Background: a robot's bag gripper has two hinged jaws. Each jaw's 25 mm shaft hangs from the gripper's two side beams, one support at each end. This part is that support.

Positions are across the gripper from its middle, and down from its top face:
- Beam: outer face 55 mm high, from 12 to 67 mm down, with M8 threads at 135, 175, 215 and 255 mm across, 25.5 and 53.5 mm down.
- Shaft axis: 207 mm across, 133 mm down, in a bought flange bearing with two M12 screws, 49.5 mm above and below the axis.
- A small bracket for a pressing cylinder needs two M6 threads, at 104 and 152 mm across, 124 mm down.
- The jaw's cylinder pushes across the gripper, with up to 2.3 kN on one support.
- The shaft must be adjustable by a few millimetres across, to line it up and set where the jaw closes.
- 160 a year.

All three neighbours have upright mounting faces, so a flat plate between them is enough: 15 mm 6061, milled to outline, with the holes tapped in a jig. It has to be light, as the robot lifts it with every bag. A tongue at the bottom reaches down just far enough for the bearing's lower screw.

Adjustment comes from four slots, 25 mm long for M8 screws, which give 8 mm each way. The cylinder pushes along these slots, so friction must hold it. It also turns the plate, as the shaft lies 93.5 mm below the middle of the four screws: 2.3 kN x 93.5 mm = 215 N m. Each screw is 24.4 mm from that middle, so the turning puts 2.2 kN on each, and with its quarter of the push a lower screw carries 2.6 kN. At 13 kN, with a friction of 0.15, a screw holds only 1.95 kN, and the plate would slip. The screws must therefore be M8 cap screws of class 10.9, tightened to 24 kN, which hold 3.6 kN each. Each needs a heavy washer, 21 mm wide and 4 mm thick, as a bare head would sink into the aluminium beside its slot.

A 40 mm hole lets the 25 mm shaft pass with room to move. The M12 threads use the full 15 mm of plate, more than their own diameter.

The bracket's two M6 threads lie beside the bearing, so the pressing cylinder and the jaw shift together when the plate is set. Three spare M8 threads are left for other fittings.

The part in CadQuery (millimetres):

```python
"""Hanger. Slotted to line up the jaw's shaft and set where the jaw closes; x runs across the gripper from its middle, y up from its top face, so places below it are negative."""

import cadquery as cq


def grid(xs, ys):
    return [(x, y) for x in xs for y in ys]


def both(size):
    return (-size, size)


def shifted(points, by):
    return [(x + by[0], y + by[1]) for x, y in points]


CLEAR = {3: 3.4, 4: 4.5, 5: 5.5, 6: 6.6, 8: 9, 10: 11, 12: 13.5, 16: 17.5}
GRIP_PLATE = (230, 330, 12)
GRIP_BEAM = (16, 580, 55)
GRIP_BEAM_Z = -GRIP_PLATE[2] - GRIP_BEAM[2] / 2
HANGER_SCREWS = grid((175, 215), both(14))
HANGER_SLOT = 20
HANGER_SPARES = grid([135], both(14)) + [(128, -42)]
JAW_Y = 207
JAW_Z = -133
HANGER_T, HANGER_Y, HANGER_LOW, HANGER_BORE = 15, (92, 236), -152, 40
UCFL_BOLTS = both(49.5)
PRESS_AT = (155, 128)
PRESS_Z = -146
PRESS_FOOT_SCREWS = grid(both(24), [22])

inner, outer = HANGER_Y
top, low = -GRIP_PLATE[2], JAW_Z + UCFL_BOLTS[0] - 16
outline = [
    (inner, top),
    (inner, HANGER_LOW),
    (JAW_Y - 40, HANGER_LOW),
    (JAW_Y - 18, low),
    (JAW_Y + 18, low),
    (outer + 4, HANGER_LOW),
    (outer + 4, top),
]

hanger = (
    cq.Workplane("XY")
    .polyline(outline)
    .close()
    .extrude(HANGER_T)
    .edges("|Z")
    .fillet(7)
    .faces(">Z")
    .workplane(origin=(0, 0, HANGER_T))
    .pushPoints(shifted(HANGER_SCREWS, (0, GRIP_BEAM_Z)))
    .slot2D(HANGER_SLOT + 5, CLEAR[8])
    .cutThruAll()
    .pushPoints([(JAW_Y, JAW_Z)])
    .hole(HANGER_BORE)
    .pushPoints(shifted(grid([0], UCFL_BOLTS), (JAW_Y, JAW_Z)))
    .hole(12)
    .pushPoints(shifted(PRESS_FOOT_SCREWS, (PRESS_AT[1], PRESS_Z)))
    .hole(6)
    .pushPoints(shifted(HANGER_SPARES, (0, GRIP_BEAM_Z)))
    .hole(8)
)

result = hanger
```
